A robot's column stands on a welded floor frame, and two crosswise members under the deck carry it. This is one of them.

It fits between the inner faces of two side rails, 720 mm apart, which are 120 mm high. The deck's underside is 165 mm above the floor, and the frame's bottom 45 mm.

A threaded steel bar, 320 mm long and 20 mm thick, lies along the middle of its inner side, level with the top, and is welded to it. The column's screws enter that bar and its twin, on lines 240 mm apart. Two short ties also meet the inner side, 190 mm either way from the middle.

The arm tips the column with up to 1534 N m. Both ends of our member are welded shut before the frame is baked at about 200 °C. Quantity: 400 a year.

1534 N m over two screw lines 240 mm apart puts 6.4 kN on each member, up or down. Taken at mid-span of 720 mm, that bends it with 6.4 x 0.72 / 4 = 1.15 kN m.

A hollow section of 60 x 120 x 3 mm in S235, standing upright, has about 30 cm³ at its weakest point and sees about 40 MPa. Its 120 mm height fills the space from the deck to the frame's bottom, so it welds to the side rails over their full height.

The ends are sawn square, because they butt on flat walls. That seals the tube, so a 9 mm hole in the middle of the underside lets hot air out during welding and baking. It points at the floor, where dirt and water do not collect in it. The 40 MPa includes this hole.

The model, in FreeCAD:

```python
"""Cross rail."""

import FreeCAD as App
import Part
from FreeCAD import Vector

CLEAR = {2.5: 2.9, 3: 3.4, 4: 4.5, 5: 5.5, 6: 6.6, 8: 9, 12: 13.5}
BASE_HALF = 420
RAIL_W, RAIL_H, RAIL_WALL = 60, 120, 3


def rounded_bar(w, h, radius, length):
    bar = Part.makeBox(length, w, h, Vector(-length / 2, -w / 2, -h / 2))
    return bar.makeFillet(radius, [e for e in bar.Edges if e.BoundBox.XLength > length / 2])


def box_tube(w, h, wall, length):
    """Hollow section along x about its middle, w along y."""
    outer = rounded_bar(w, h, 1.5 * wall, length)
    inner = rounded_bar(w - 2 * wall, h - 2 * wall, 0.5 * wall, length)
    return outer.cut(inner)


length = 2 * (BASE_HALF - RAIL_W)  # length on the centre line
wall = RAIL_WALL

piece = box_tube(RAIL_W, RAIL_H, wall, length)
vent = Part.makeCylinder(CLEAR[8] / 2, wall + 1, Vector(0, 0, -RAIL_H / 2 - 0.5))  # in rails that are welded shut

result = piece.cut(vent)
Part.show(result)
```
